- Foot of the arm by which an oil cylinder turns a heavy locking ring. It must come off the ring for service.
- It sits on a flat of the ring, 383 mm long and 150 tall, which may be drilled 36 deep.
- Two upright ribs stand on its outer side, 42 to each side of the centre. They are 20 thick and 96 tall, and carry a bar with the cylinder's pin.
- The pin lies 131 out from the ring's flat and 193 to one side of the centre. The cylinder pushes with 12.2 kN: at worst 11.1 along the flat, toward the other side, and 5.0 outward.
- Indoors, with some oil about.
- 24 a year.

The push tries to tip the foot over its far end, so length counts. I make it 220 long with three M16 screws, 85 apart.

About the far edge the load turns with 11.1 x 131 + 5.0 x 303 = 2,970 N m. Shared out by distance, the screw nearest the pin takes 2,970 x 195 / 50,750 = 11.4 kN, which is light work for an M16.

That screw pulls 33 beyond the face of its rib and bends the plate there with 11.4 x 33 = 376 N m. Over 110 x 12 this is 142 MPa, well within S355.

The middle screw stands between the ribs, which are 64 apart, and the outer two stand outside them, so a short hexagon key can reach all three heads. The height of 110 leaves 7 above and below the ribs for their welds, and fits the ring's flat with room to spare.

The plate is cut to shape with its 17.5 holes and corners of 5, welded to the ribs and painted.

The model, in OpenSCAD:

```openscad
// Arm base.

$fn = 96;

ARM_BASE_T = 12;
ARM_SCREWS = [-85, 0, 85];
CLEAR_M16 = 17.5;

module oblong(x0, y0, x1, y1, r) {
    translate([x0 + r, y0 + r])
        offset(r = r)
            square([x1 - x0 - 2 * r, y1 - y0 - 2 * r]);
}

linear_extrude(height = ARM_BASE_T)
    difference() {
        oblong(-110, -55, 110, 55, 5);
        for (x = ARM_SCREWS)
            translate([x, 0])
                circle(d = CLEAR_M16);
    }
```
